Two battery leads, 6.5 mm over their insulation and carrying 185 A in bursts at up to 50.4 V, enter the hub of a spraying aircraft between two aluminium plates 40 mm apart. This part keeps them apart and off both plates, and also props the plates at that point. Measured from the middle of its foot on the lower plate, the leads pass fore and aft at 9 mm to each side and 34.5 mm up, and each 2 mm plate offers M3 × 8 screws at 18 mm to each side; arm clamps leave 70 mm of width, vibration is constant, some mist gets in, and 300 are needed a year.

A worn lead must not reach bare metal, so the guide itself has to insulate. Acetal does that, takes up little water and holds a thread. A block sawn from flat bar and milled to length needs no mould at 300 a year.

The block is 46 × 8 × 40 mm, its height being the gap between the plates. The leads pass through 6.8 mm holes, which leaves 0.3 mm on the diameter for threading them through. Between the two holes stand 11.2 mm of plastic, and above them about 2 mm keeps the leads off the upper plate. Each mouth is countersunk by 0.5 mm so that no edge cuts the insulation.

The M3 threads lie outside the leads, with about 4 mm of plastic between thread and lead hole. They are 8 mm deep, and the screws use 6 mm of that. With screws at both ends the guide also serves as a post.

The model, in CadQuery:

```python
"""Lead guide. Stands on z = 0; the battery leads pass along y."""

import cadquery as cq

ARM_Z = 450
M3_CORE = 2.5
LEAD_IN = 0.5
HUB_GAP = 40
DECK_Z = ARM_Z - HUB_GAP / 2  # top of the lower plate
POST_THREAD = 8
GUIDE_W, GUIDE_T, GUIDE_SCREWS, GUIDE_HOLE = 46, 8, 36, 6.8  # an insulating post at the rear holds the battery leads apart and off the plates
INLET_FLANGE = (48, 18, 3)
INLET_CUP = 4
INLET_LIFT = 8  # the flange of the battery inlet, where the leads start, lies so far above the lower plate
INLET_Z = DECK_Z + INLET_LIFT
BATTERY_PAD = (9, 48)
BATTERY_LEAD_D = 6.5  # 8 AWG
BATTERY_LEAD_Z = INLET_Z + INLET_FLANGE[2] + INLET_CUP + 3 * BATTERY_LEAD_D

SCREW_POINTS = [(side * GUIDE_SCREWS / 2, 0) for side in (1, -1)]

result = (
    cq.Workplane("XY")
    .box(GUIDE_W, GUIDE_T, HUB_GAP, centered=(True, True, False))
    .faces("<Y")
    .workplane(origin=(0, 0, BATTERY_LEAD_Z - DECK_Z))
    .pushPoints([(side * BATTERY_PAD[0], 0) for side in (1, -1)])
    .hole(GUIDE_HOLE)
    .faces("<Y or >Y")
    .edges("%CIRCLE")
    .chamfer(LEAD_IN)
    .faces("<Z")
    .workplane(origin=(0, 0, 0))
    .pushPoints(SCREW_POINTS)
    .cboreHole(M3_CORE, 3, POST_THREAD, POST_THREAD + 2)  # M3
    .faces(">Z")
    .workplane(origin=(0, 0, HUB_GAP))
    .pushPoints(SCREW_POINTS)
    .cboreHole(M3_CORE, 3, POST_THREAD, POST_THREAD + 2)
)
```
